- Hold a hub motor's axle in an open-bottomed slot, and let the wheel be changed from below.
- Axle: 16 mm diameter with two level flats 12 mm apart, each 10.6 mm wide. It crosses a carrier 30 mm wide.
- The lower flat stands 0.2 mm below the carrier's underside.
- Carrier threads, from the slot's centre: M5 at 8 mm either way along the axle and 16 mm either way across it.
- The motor's peak reaction is 25.5 N m about the axle.
- Access is through a floor opening 49 mm long across the axle.
- Indoor use, with wet floors at times. 3,000 needed a year.

This is a flat plate in bending. The motor's reaction tries to roll the flats out of the slot and bears on one edge of the lower flat: 25.5 / 0.0106 = 2.4 kN, 5.3 mm off centre. Between screw rows 32 mm apart that gives 17 N m. A section of 30 × 6 mm then sees 95 MPa. Screw tension comes on top, so the tightening torque has to be set by test.

The plate is 6 mm S235, laser cut with drilled 5.5 mm holes, tumbled and zinc plated. Its 47 mm length passes the 49 mm opening and leaves 7.5 mm from each hole's centre to the end.

It is flat on both faces. Since the axle stands 0.2 mm proud, the plate bears on the axle before it can touch the carrier, and no machined step is needed.

The part in CadQuery (millimetres):

```python
"""Axle clamp."""

import cadquery as cq

CLEAR = {3: 3.4, 4: 4.5, 5: 5.5, 6: 6.6}  # ISO 273 medium
PLATE_T = 6
CARRIER_W = 30
CLAMP_SCREWS = [(x, y) for x in (-8, 8) for y in (-16, 16)]


clamp = (
    cq.Workplane("XY")
    .rect(CARRIER_W, 47)
    .extrude(PLATE_T)
    .edges("|Z")
    .fillet(3)
    .cut(
        cq.Workplane("XY")
        .pushPoints(CLAMP_SCREWS)
        .circle(CLEAR[5] / 2)
        .extrude(PLATE_T)
    )
)

result = clamp
```
